Two leads of up to 6 mm lie in a channel under a sloping aluminium link of a monitor arm, and something has to keep them in and look like part of the link. The channel is about 31 mm wide and 9.4 mm deep, from its mouth to the ribs above. A pillar 8.8 mm wide stands in the middle, tapped M4, its end 2 mm inside the mouth. From that screw the channel keeps this depth for 125 mm down the link and 42 mm up it. The leads pass on both sides of the pillar and must come out at both ends. The user takes the piece off with one screw to lay the leads. There is no load beyond their weight. Plan for 50,000 a year.

One screw has to hold a long strip without letting it rock, so I make it a shallow U whose side walls reach up almost to the ribs.

The walls are 9.2 mm high in the 9.4 mm depth; if the strip tips, they touch the ribs at once. The floor is 2 mm, which fills the space between the pillar's end and the mouth, so the outside lies flush and the screw clamps it on the pillar. That leaves about 7.4 mm above the floor for 6 mm leads.

The strip is 30 mm wide, about half a millimetre clear on each side, and 150 mm long: 110 mm down the link from the screw and 40 mm up. Both ends are open for the leads.

It is injection-moulded in ABS and painted to match the link. The walls are under 2 mm thick and drafted 1° outside.

The part in CadQuery (millimetres):

```python
"""Link cover. It is screwed over the cables, which leave at its open ends."""

from math import atan2, cos, degrees, radians
import cadquery as cq

DRAFT = 1
SKIN = 2
FAR = 400
LINK_EDGE = [(17, 12), (231, 88)]
CHANNEL_HALF = 15.5
DUCT_H = 10
LID_L = 150
LID_AHEAD = 40

LINK_SLOPE = degrees(atan2(LINK_EDGE[1][1] - LINK_EDGE[0][1], LINK_EDGE[1][0] - LINK_EDGE[0][0]))

half, rail = CHANNEL_HALF - 0.5, DUCT_H * cos(radians(LINK_SLOPE)) - 0.2

outline = cq.Sketch().rect(LID_L, 2 * half).vertices().fillet(1).reset()

channel = (
    cq.Workplane("YZ")
    .polyline([
        (half - 1.4, 2 * rail),
        (half - 1.8, SKIN),
        (1.8 - half, SKIN),
        (1.4 - half, 2 * rail),
    ])
    .close()
    .extrude(FAR, both=True)
    .edges("|X and <Z")
    .fillet(0.6)
)

cover = (
    cq.Workplane("XY", origin=(LID_AHEAD - LID_L / 2, 0, 0))
    .placeSketch(outline)
    .extrude(rail, taper=DRAFT)
    .cut(channel)
    .faces("<Z")
    .workplane(origin=(0, 0, 0))
    .hole(2 * 2.25, SKIN)
)

result = cover
```
